Sensor posts beside a foundry machine end at head height for someone bending down. Each needs a blunt, closed end.

1. The post is bright stainless bar, 20 mm across, sawn off square.
2. A sensor clamp may sit as close as 39 mm below the post's end, and must stay free.
3. The next post stands 66 mm away, centre to centre.
4. The cap carries no load but knocks from people and tools. It must not rattle loose, and nobody needs to take it off once the clamps are on.
5. Die spray reaches it.

With four posts on each of 40 machines, 160 are needed a year.

A bought plastic plug fits a tube, not a solid bar, so the cap has to go over the outside. I turn it from 6061 aluminium bar and part it off: one chucking, no tooling, and it won't rust in the spray.

It is 24 mm across and 40 long, with a blind bore of 20.1 mm, 25 mm deep. That leaves 0.05 mm all round for adhesive, and enough length to keep the cap straight while it sets. It stops 14 mm above the nearest clamp. The wall is just under 2 mm.

The 15 mm above the post is solid and takes the knocks. Both outer edges are chamfered, so no sharp corner is left.

The part in build123d (millimetres):

```python
"""Post cap."""

import math
from build123d import *

LEAD = 0.5  # lead-in chamfer of seats, spigots and shaft ends
POST_D = 20
POST_CAP_D, POST_CAP_L, POST_CAP_BORE = 24, 40, 25
FACING = {"+Z": (0, 0, 0), "-Z": (180, 0, 0), "+X": (0, 90, 0), "-X": (0, -90, 0), "+Y": (-90, 0, 0), "-Y": (90, 0, 0)}


def on(face, level, points=((0, 0),)):
    """Places on a face, each with its z pointing out of the work; points give the two other coordinates."""
    k = "XYZ".index(face[1])
    return [Location((*p[:k], level, *p[k:]), FACING[face]) for p in points]


def revolved(points, mode=Mode.ADD):
    """Revolves a half section (radius, z) about z."""
    with BuildSketch(Plane.XZ, mode=Mode.PRIVATE) as half:
        Polygon(*points, align=None)
    return revolve(half.sketch, Axis.Z, mode=mode)


def turned(start, *steps, lead=LEAD):
    """A stepped round from z = start; each step is (diameter, z of its end). Outer edges are chamfered."""
    radii, points = [0, *(d / 2 for d, _ in steps), 0], []
    for z, a, b in zip([start, *(z for _, z in steps)], radii, radii[1:]):
        c = lead if abs(b - a) > lead + 0.1 else abs(b - a)
        points += [(a, z), (b - c, z), (b, z + lead)] if b > a else [(a, z - lead), (a - c, z), (b, z)]
    revolved([p for p, q in zip(points, [None, *points]) if q is None or math.dist(p, q) > 1e-6])


def sink(places, *section):
    """Cuts a round recess of the section (radius, depth) at each place."""
    tool = revolved([(0, 0), *((r, -z) for r, z in section), (0, -section[-1][1])], Mode.PRIVATE)
    with Locations(*places):
        add(tool, mode=Mode.SUBTRACT)


def bored(places, d, depth, lead=LEAD):
    """A fitted seat with its lead-in."""
    sink(places, (d / 2 + lead, 0), (d / 2, lead), (d / 2, depth))


with BuildPart() as p:
    turned(0, (POST_CAP_D, POST_CAP_L))
    bored(on("-Z", 0), POST_D + 0.1, POST_CAP_BORE)

result = p.part
```
